- Closes the gear room of a three-finger gripper and carries the outer bearings of its finger shafts.
- Datum: the body's front face, on the gripper's axis.
- The body is a 71 mm round with three lobes of 19 mm radius, centred 36 mm out at 60°, 180° and 300°.
- In each lobe's centre runs an 8 mm shaft in a bush, 10 mm outside; the bush's 1 mm flange lies inside the body and 5 mm stand out.
- Body threads: M4 on a 27.5 mm radius at 0°, 120° and 240°. Dowels: 3 mm, 5 mm proud, on a 30 mm radius at 17° and 223°.
- The fingers sweep at z = 6.5.
- One bush may push sideways with 1.2 kN.
- Bags and hands touch it. 500 a year.

Between body and fingers there are 6.5 mm. A 6 mm plate leaves 0.5 mm of air and seats the full 5 mm of each bush: 1,200 N on 10 × 5 mm is 24 MPa, easy for 6061. The bushes press into 10 mm holes.

Those holes must line up with the ones in the body, or the shafts bind. Screws in clearance holes can't do that, so two dowels locate the cover in 3.05 mm holes. Turned by one lobe or two, the cover misses them. Face down it would still drop onto them, so the bushes must be pressed in from the side without countersinks, and that side goes on the body. Three countersunk M4 screws stay below the sweeping fingers.

The outline follows the body, with 8 mm fillets beside the lobes, and the outer edge is rounded by 3 mm so that it doesn't cut film. At 500 a year I mill it from plate and anodise it.

The part in CadQuery (millimetres):

```python
"""Lobed cover."""

import math
import cadquery as cq

CLEAR = {2: 2.4, 2.5: 2.9, 3: 3.4, 4: 4.5, 6: 6.6, 8: 8.5}
SUNK_HEAD = {3: 6.72, 4: 8.96}
TRI_D = 71
TRI_COVER_T = 6
TRI_COVER_ROUND = 3
TRI_PIVOT_R = 36
TRI_LOBE_R = 19
TRI_BLEND = 8
TRI_PIVOTS = (60, 180, 300)
TRI_SCREW_R, TRI_DOWEL_R, TRI_DOWEL_ANGLES = 27.5, 30, (17, 223)
TRI_BUSH_D = 10


def polar(r, angle):
    return r * math.cos(math.radians(angle)), r * math.sin(math.radians(angle))


def ring_of(r, angles):
    return [polar(r, a) for a in angles]


def evenly(count, start=0):
    return [start + k * 360 / count for k in range(count)]


def in_notch(edge):
    """True for an upright edge where a lobe meets the round body."""
    c = edge.Center()
    return abs(math.hypot(c.x, c.y) - TRI_D / 2) < 0.01 and abs(c.y) > 0.01


def trefoil(thickness):
    return (
        cq.Workplane("XY")
        .circle(TRI_D / 2)
        .extrude(thickness)
        .pushPoints(ring_of(TRI_PIVOT_R, TRI_PIVOTS))
        .circle(TRI_LOBE_R)
        .extrude(thickness)
        .edges("|Z")
        .filter(in_notch)
        .fillet(TRI_BLEND)
    )


cover = (
    trefoil(TRI_COVER_T)
    .faces(">Z")
    .edges()
    .fillet(TRI_COVER_ROUND)
    .faces(">Z")
    .workplane(origin=(0, 0, TRI_COVER_T))
    .pushPoints(ring_of(TRI_PIVOT_R, TRI_PIVOTS))
    .hole(TRI_BUSH_D)
    # holes for ISO 10642 screws
    .pushPoints(ring_of(TRI_SCREW_R, evenly(3)))
    .cskHole(CLEAR[4], SUNK_HEAD[4], 90)
    .pushPoints(ring_of(TRI_DOWEL_R, TRI_DOWEL_ANGLES))
    .hole(3.05)
)

result = cover
```
